This vertical shaft turns the spout of a grain distributor. Heights are from the end of the gear motor's shaft below it.
- 0 to 42 mm: coupling, 28 mm H7 bore. Torque enters only through a 6 mm shear pin at 22 mm, so that the shaft can turn free when the pin parts.
- 45 to 61 mm: cam collar, nominal 35 mm bore that welding and plating may close by 0.056 mm. It must slide and turn by hand for setting.
- 107 to 150 mm: ball bearing, 35 mm bore, fitted from below before the shaft is lowered in.
- 160 to 169 mm: rubber lip seal, stretched on a 35 mm diameter.
- 422 to 482 mm: spout hub, 28 mm bore with an 8 mm keyway, closed at the top. It rests on 3 mm of shims, which the shaft supports.
- Torque up to 250 Nm. Side force up to 150 N, 789 mm up.
- 120 a year.

Bearing and hub set the two diameters, so I start from 35 mm C45 bar and turn only where something smaller fits. The shaft is 471 mm long.

Both ends are 27.95 mm. The lower, 40 mm long, has no key, only the 6 mm cross hole 20 mm from its end. The upper, 54 mm long, has a milled keyway, 45 x 8 mm and 4 mm deep. Its shoulder carries shims and spout.

The weakest place is under the keyway. Taken as a 24 mm round, 250 Nm gives 16 x 250,000 / (π x 24³) = 92 MPa in shear, about half of what C45 bears. Bending is small: it peaks where the keyway starts, just above the upper shoulder, where 150 N x 0.36 m on the same 24 mm round gives 40 MPa.

The collar's bore may shrink, so its seat is turned to 34.9 mm, up to 65 mm from the lower end. That leaves at least 0.04 mm of play. The bearing's part stays at 35 mm.

The model, in CadQuery:

```python
"""Main shaft. z = 0 is its lower end, 2 mm above the end of the gear motor's shaft."""

import cadquery as cq

DECK_Z = 650
REDUCER_NECK = 11
SEAT_DEEP = 1
SEAT_Z = DECK_Z + SEAT_DEEP
SHAFT_D = 35
END_D = 28
END_PLAY = 0.05
KEY_W = 8
KEY_H = 7
KEY_L = 45
KEY_DEEP = 4
COUPLING_L = 92
LOW_END_L = 40
END_L = 54
KEY_AT = 25
HUB_Z = 1134
SHEAR_D = 6
SHEAR_AT = 20
SHIMS, SHIM_T = 3, 1  # under the spout hub; 0 to 6 of them set its height
COUPLING_Z = SEAT_Z + REDUCER_NECK
SHAFT_Z = COUPLING_Z + COUPLING_L - LOW_END_L
SHAFT_L = HUB_Z - SHIMS * SHIM_T + END_L - SHAFT_Z
KEY_Z = SHAFT_L - KEY_AT
COLLAR_SEAT_D, COLLAR_SEAT_END = SHAFT_D - 0.1, LOW_END_L + 25  # on the main shaft; the welded and plated collar slides and turns on it by hand
SHAFT_PIN = (0, 0, LOW_END_L - SHEAR_AT)


def shaft_end(length, shoulder):
    r, end = shoulder / 2, (END_D - END_PLAY) / 2
    return [(0, 0), (end - 1, 0), (end, 1), (end, length), (r - 1, length), (r, length + 1)]


collar_seat = [(COLLAR_SEAT_D / 2, COLLAR_SEAT_END), (SHAFT_D / 2, COLLAR_SEAT_END)]
top_end = [(x, SHAFT_L - z) for x, z in shaft_end(END_L, SHAFT_D)[::-1]]
shaft = (
    cq.Workplane("XZ")
    .polyline(shaft_end(LOW_END_L, COLLAR_SEAT_D) + collar_seat + top_end)
    .close()
    .revolve(360, (0, 0), (0, 1))
)
keyway = (
    cq.Workplane("YZ", origin=(END_D / 2 - KEY_DEEP, 0, KEY_Z))
    .slot2D(KEY_L, KEY_W, 90)
    .extrude(KEY_H)
)
pin_hole = cq.Workplane("XZ", origin=SHAFT_PIN).circle(SHEAR_D / 2).extrude(SHAFT_D / 2, both=True)

result = shaft.cut(keyway).cut(pin_hole)
```
